Below an autosampler's open bay, the bare steel front needs a clean cover that people can reach over and wipe. It covers the full 445 mm width, from the case's lower edge up to the bay at 92 mm. The steel frame behind it is 1.5 mm thick. From the middle of the case's lower edge, it has 3.8 mm holes at x = ±195, z = 35 and 78, for 2.9 x 9.5 mm tapping screws from behind. The panel above the bay has its flat front 20 mm ahead of the frame, and the two fronts must line up. No screws may show. Volume is 800 a year.

The cover is a shallow box, open at the back, moulded in PC-ABS. It is 445 x 92 mm and 20 mm deep, so its front lines up with the panel above. Walls are 3 mm, so it cools evenly, and the sides have 1 degree of draft to leave the mould.

Four bosses reach back to the frame. The screws pass 1.5 mm of steel and bite 8 mm into them, out of sight. Each boss is 6 mm across at its tip with a 2.3 mm cored hole. The core runs 0.5 mm into the front skin, so there is no solid lump at the root to sink the visible face.

The front edges have a 1.5 mm radius, kinder to a forearm in the bay and easy to wipe. A line 1.5 mm wide and 0.8 mm deep runs across the front near the bottom.

The model, in FreeCAD:

```python
"""Lower fascia.

The origin is the middle of its lower rear edge. Here y runs up the case (the
brief's z), and z runs from the steel frame toward the user.
"""

import math

import FreeCAD as App
import Part
from FreeCAD import Vector

SIDES = (-1, 1)

WIDTH = 445
WALL = 3
DRAFT = 1
FASCIA_DEPTH = 20
BAY_LOW = 92
LOWER_BOSSES = [(s * 195, y) for s in SIDES for y in (35, 78)]


def slab(width, y0, y1, depth):
    """A drafted slab."""
    inset = depth * math.tan(math.radians(DRAFT))
    x = width / 2
    # A wedge narrows along y, so it is turned to narrow along z.
    wedge = Part.makeWedge(
        -x, 0, -y1, -y1 + inset, -x + inset,
        x, depth, -y0, -y0 - inset, x - inset,
    )
    return wedge.rotated(Vector(0, 0, 0), Vector(1, 0, 0), 90)


def cones(places, r0, r1, height):
    return [Part.makeCone(r0, r1, height, Vector(x, y, 0)) for x, y in places]


def boss(part, places, z1, pilot=2.3, d=6):
    """Cored screw bosses from their tips at z = 0 up to the skin at z1."""
    posts = cones(places, d / 2, d / 2 + (z1 + 1) / 80, z1 + 1)
    cores = cones(places, pilot / 2 + 0.04, pilot / 2 + 0.04 - (z1 + 0.5) / 100, z1 + 0.5)
    return part.multiFuse(posts).cut(cores)


form = slab(WIDTH, 0, BAY_LOW, FASCIA_DEPTH)
front = max(form.Faces, key=lambda f: f.CenterOfMass.z)
form = form.makeFillet(1.5, front.Edges)
groove = Part.makeBox(2 * WIDTH, 1.5, 0.8, Vector(-WIDTH, 5, FASCIA_DEPTH - 0.8))
form = form.cut(groove)

room = slab(WIDTH - 2 * WALL, WALL, BAY_LOW - WALL, FASCIA_DEPTH - WALL)

result = boss(form.cut(room), LOWER_BOSSES, FASCIA_DEPTH - WALL)
Part.show(result)
```
